The camera on our small indoor quadcopter needs its lens protected when the craft, 91 g, meets a wall at 2 m/s.

Distances run forward along the lens axis from the camera's side screws. The camera body is 19 mm wide and 19.6 mm high, and its front face is at 5 mm. The lens head is 14 mm in diameter, from 7 to 16.5 mm, with a 12 mm neck behind it. Two mounting plates, 19.2 mm apart, flank the body and, level with the lens axis, reach 1.1 mm past its front face.

The lens sees 160 degrees, widest from side to side, so keep whatever stands ahead of the glass out of the picture as far as you can. It has to go on and come off by hand, without screws or glue. Quantity: 1,000 a year.

Something soft has to reach the wall before the glass does. I mould the hood in TPU, which takes the knock and stretches enough to snap on.

Its collar is bored to 13.8 mm to grip the 14 mm lens head, and a 13 mm bead snaps in behind the head. Outside, the back end starts at 18.2 mm and so passes between the mounting plates.

From there the hood flares at 18 degrees, with a wall of 1.2 mm ahead of the collar, and splits into four petals. The two above and below reach 24 mm, 7.5 mm ahead of the lens. The two at the sides reach only 20.5 mm, since the picture is widest there. Even so, their tips stand about 73 degrees off the axis, inside the lens's 80, and show at the picture's edge.

An ear 10 mm wide lies on top of the camera body with 0.05 mm of play, so the petals can't turn. A straight-pull mould forms the whole shape: the bore widens both ways from the bead, so the front and back cores meet there and nothing has to stretch off them.

The model, in build123d:

```python
"""Lens hood. A flared hood along z with two long petals (on y) and two short ones (on x)."""

from math import radians, tan
from build123d import *

draft = 1
camera_size = (19, 12.5, 19.6)
camera_back = 7.5
lens_diameter = 14
lens_start = 7
hood_start, hood_collar, hood_root, hood_flare, hood_wall = 6.4, 4, 9.5, 18, 1.2
hood_bore, hood_bead, hood_spigot = 13.8, 13, 18.2  # the collar grips the lens's head, and the bead snaps in behind it
ear_width, ear_length, ear_play = 10, 2.5, 0.05  # an ear on top of the camera body, at +y, keeps the petals from turning
hood_notch, long_petal, short_petal = 16, (24, 9.6), (20.5, 9)  # each petal: how far it reaches, half its width
FLOOR = (Align.CENTER, Align.CENTER, Align.MIN)


def turned(*profile):
    """A solid of revolution about z from (radius, z) corners."""
    with BuildPart() as body:
        with BuildSketch(Plane.XZ):
            Polygon(*profile, align=None)
        revolve()
    return body.part


def hood_outside(z):
    return hood_root + (z - hood_start) * tan(radians(hood_flare))


bore, bead, back, end, throat = hood_bore / 2, hood_bead / 2, camera_size[1] - camera_back, long_petal[0] + 1, hood_start + hood_collar
flat, tip = camera_size[2] / 2 + ear_play, back - ear_length
with BuildPart() as petals:
    Cylinder(2 * hood_root, hood_notch - 1, align=FLOOR)
    for plane, (reach, half) in ((Plane.XZ, long_petal), (Plane.YZ, short_petal)):
        with BuildSketch(plane), Locations((0, hood_notch - 2)):
            Ellipse(half, reach - hood_notch + 2)
        extrude(amount=2 * hood_root, both=True)
with BuildPart() as part:
    add(turned((0, back), (hood_spigot / 2, back), (hood_root, hood_start), (hood_outside(end), end), (0, end)).rotate(Axis.Z, 45))
    with BuildSketch(Plane.XY.offset(hood_notch - 1)):
        Rectangle(ear_width, flat + hood_wall + 0.2, align=(Align.CENTER, Align.MIN))
    extrude(amount=tip - hood_notch + 1, taper=draft)
    with BuildSketch(Plane.YZ):
        Polygon((0, tip), (flat + 0.3, tip), (flat, tip + 0.6), (flat, back), (0, back), align=None)
    extrude(amount=ear_width, both=True, mode=Mode.SUBTRACT)
    add(turned((0, back), (lens_diameter / 2 + 0.1, back), (bead, lens_start - 0.7), (bead, lens_start), (bore, lens_start), (bore, throat),
               (hood_outside(throat) - hood_wall, throat), (hood_outside(end) - hood_wall, end), (0, end)).rotate(Axis.Z, 45), mode=Mode.SUBTRACT)
    add(petals.part, mode=Mode.INTERSECT)

result = part.part
```
